Design the seal between the lid and body of a splash-proof box (IP44, outdoors, opened every two weeks).

It sits in a groove in the lid, 1.8 mm wide and 2.3 mm deep, on a loop of 50.4 x 76.9 mm with 3.2 mm corner radii. Heights count downward from the groove's roof. The body's tongue, 0.5 mm wide at its tip and centred 0.15 mm outside the loop, comes up to 1.35 mm with the lid hard down.

The lid is held only on its long sides. Latched, it stands 0.15 mm off there, and up to 0.6 mm off at the middle of the short ends. The seal must touch all round, yet push with no more than about 75 N in total. It must stay in the groove when the lid hangs open, without glue. 200,000 a year.

Touching everywhere with a light push calls for a soft, narrow cord: silicone of 30 Shore A, 1.2 mm wide. The 1.8 mm groove leaves it room to bulge.

On the long sides it is 1.9 mm high, so the tongue squeezes it by 1.9 - 1.35 - 0.15 = 0.4 mm, or 21%. At the short ends the tongue's tip drops to 1.95 mm and would miss that height. The cord is therefore 2.25 mm high there, which leaves 0.3 mm, or 13%. The face is level for 48 mm of each long side and slopes at about 1.4° toward the ends, so there is no step to leak.

Two thin fins, 2.1 mm across, press 0.15 mm into each groove wall and hold the cord without glue.

It is compression moulded as a closed loop. The mould parts at the fins, which keeps flash off both sealing faces.

The model, in CadQuery:

```python
"""Gasket, as it lies in the shut lid: Z points up to the groove's roof, which is at Z = cord_h / 2 = 0.95."""

import cadquery as cq

case_w = 50
case_l = 76.5
case_r = 3
flange_out = 2
seal_inset, cord_w, cord_h, cord_fin_w, cord_fin_t = 1.8, 1.2, 1.9, 2.1, 0.5
cord_end_h, cord_level_l = 2.25, 48

out, rise = flange_out - seal_inset, cord_end_h - cord_h
x, y, r = case_w / 2 + out, case_l / 2 + out, case_r + out
path = (
    cq.Workplane("XY")
    .moveTo(x, r - y)
    .lineTo(x, y - r)
    .tangentArcPoint((-r, r))
    .lineTo(r - x, y)
    .tangentArcPoint((-r, -r))
    .lineTo(-x, r - y)
    .tangentArcPoint((r, -r))
    .lineTo(x - r, -y)
    .tangentArcPoint((r, r))
    .close()
)
profile = (
    cq.Sketch()
    .push([(-rise / 2, 0)])
    .slot(cord_end_h - cord_w, cord_w)
    .reset()
    .slot(cord_fin_w - cord_fin_t, cord_fin_t, 90)
    .clean()
)
gasket = (
    cq.Workplane(cq.Plane(origin=(x, r - y, 0), xDir=(0, 0, 1), normal=(0, 1, 0)))
    .placeSketch(profile)
    .sweep(path)
)

# the face tapers from both ends to a level stretch on each long side
level, taper_l = cord_level_l / 2, (case_l - cord_w - cord_level_l) / 2 + out
taper = (
    cq.Workplane("YZ", origin=(0, 0, -cord_h / 2))
    .polyline([
        (level, 0),
        (-level, 0),
        (-level - 2 * taper_l, -2 * rise),
        (level + 2 * taper_l, -2 * rise),
    ])
    .close()
    .extrude(case_w, both=True)
)

result = gasket.cut(taper)
```
